- Closes the rear end of a front derailleur's cage, below the chain, and ties its two side plates together.
- Datum: middle of the cage's lower pivot; x rearward, y outboard, z up.
- Steel side plate: chain side at y 8.4, rim edge at y 4.3. It ends in a tongue 1.2 mm thick (y 5.75 to 6.95), rooted at x 46.2, z −42.3. The tongue runs 9.3 mm rearward, 25.5° downward. It is 6.4 mm high along its root, which leans 49° rearward from upright, and has a 2.2 mm hole at x 50.5, z −44.3.
- Outer plate: inner face at y 23. A 2.2 mm self-cutting screw enters 6 mm at x 78.7, z −54.2, and can be undone to free a closed chain.
- The mechanic sights along the large ring, at y 15, and needs a mark there.
- A 5.5 mm chain drags and slaps on it, in rain and grit.
- 60,000 a year.

A metal bridge here would need more folds and would rattle against the chain, so I mould the tail in glass-filled nylon, PA6-GF30, straight onto the steel tongue. Plastic flows through the tongue's 2.2 mm hole and locks the joint without a fastener.

The blade is 4.1 mm thick, from y 4.3 to 8.4. It is flush with the steel on the chain side and leaves 1.45 mm of plastic on each face of the tongue. Toward the rear it turns outward in a curve and crosses the cage to y 23, where the outer plate lies on it.

The screw has a 1.8 mm pilot hole, 6.5 mm deep, so its tip does not bottom.

The top of the bridge is cut down to z −51.3 from y 15 outward. The edge of that step is the sighting mark and costs nothing extra in the mould. The outer edges have 1° of draft.

The part in CadQuery (millimetres):

```python
"""Tail. Origin at the tongue's root: x 46.2, y 0, z -42.3 from the brief's datum. Here x points rearward and 49 degrees down, square to that root."""

import cadquery as cq

DRAFT = 3
EDGE = 0.8
STEEL = 1.2
PLATE_Y, RIM_Y, BULGE = 6.3, 4.3, 0.9  # frame side of the inner plate, edge of its rim, depth of its chain pad
OUTER_Y = (19.5, 21.5, 23)  # chain side of the outer plate at nose, middle and rear: clears a 5.5 mm chain in crossed gears
RING_Y = 15
SIGHT_Z = -51.3
JOINT = (46.2, -42.3)
JOINT_LEAN = -49
TONGUE_Y, TRIMMED = (RIM_Y + PLATE_Y + BULGE) / 2, 0.1  # the tongue lies midway in the tail; a trimmed edge stands so far proud
TONGUE_EDGE, KEY_AT, KEY_D = [(0, -3.2, 0.6), (8.5, 0.5, 2), (8.5, 6.9, 2), (0, 3.2, 0.6)], (4.3, 1.9), 2.2  # inside the tail
SCREW_AT = (78.7, -54.2)
PILOT_D = 1.8
PILOT_L = 6.5
TAIL_EDGE = [(41.6, -46.2), (48, -50.6, 18), (70.5, -53.7, 20), (78, -57.4, 10), (87.8, -59.1, 2), (80.8, -51.5, 6), (59, -42.8, 60), (50.7, -38.3)]
TAIL_FACE = [(30, RIM_Y), (61, RIM_Y, 40), (77, 11.5, 5), (85.5, OUTER_Y[2] - 1), (110, OUTER_Y[2] - 1)]  # (x, y)
TAIL_BACK = [(110, OUTER_Y[2]), (75, OUTER_Y[2]), (74.3, 14.4, 3), (60, PLATE_Y + STEEL + BULGE, 36), (20, PLATE_Y + STEEL + BULGE)]
FAR = 120


def profile(plane, corners):
    """A flat outline through corners (u, v) or (u, v, radius)."""
    points = [plane.toWorldCoords(c[:2]) for c in corners]
    face = cq.Face.makeFromWires(cq.Wire.makePolygon(points, close=True))
    for point, corner in zip(points, corners):
        if len(corner) == 3:
            vertex = min(face.Vertices(), key=lambda v: (v.Center() - point).Length)
            face = face.fillet2D(corner[2], [vertex])
    return cq.Workplane(plane).newObject([face.outerWire()]).toPending()


def sight_step():
    """The room over the tail's bridge, outboard of the large ring's plane."""
    plane = cq.Plane.named("XZ", (0, OUTER_Y[2], 0))
    return profile(plane, [(70, SIGHT_Z), (82, SIGHT_Z), (82, -46), (70, -46)]).extrude(OUTER_Y[2] - RING_Y, taper=DRAFT)


def tail_blade():
    floor = cq.Plane.named("XY")
    blade = profile(cq.Plane.named("XZ", (0, OUTER_Y[2], 0)), TAIL_EDGE).extrude(20, taper=1)
    blade = blade.cut(profile(floor, [*TAIL_FACE, (110, 0), (30, 0)]).extrude(-FAR))
    # the edge round the tip; the fillet runs on along its tangent neighbours
    blade = blade.edges(cq.selectors.NearestToPointSelector((83.7, 19.8, -56.9))).fillet(EDGE)
    blade = blade.cut(sight_step())
    blade = blade.cut(profile(floor, [*TAIL_BACK, (20, 30), (110, 30)]).extrude(-FAR))
    pilot = cq.Workplane("XZ", origin=(SCREW_AT[0], OUTER_Y[2], SCREW_AT[1])).circle(PILOT_D / 2).extrude(PILOT_L)
    blade = blade.cut(pilot)
    return blade.translate((-JOINT[0], 0, -JOINT[1])).rotate((0, 0, 0), (0, 1, 0), JOINT_LEAN)


# room of the inner plate's tongue
tongue = (
    profile(cq.Plane.named("XZ", (0, TONGUE_Y, 0)), [(-1, -5), (0, -5), *TONGUE_EDGE, (0, 5), (-1, 5)])
    .offset2D(TRIMMED)
    .moveTo(*KEY_AT)
    .circle(KEY_D / 2)
    .extrude(-STEEL)
)

result = tail_blade().cut(tongue)
```
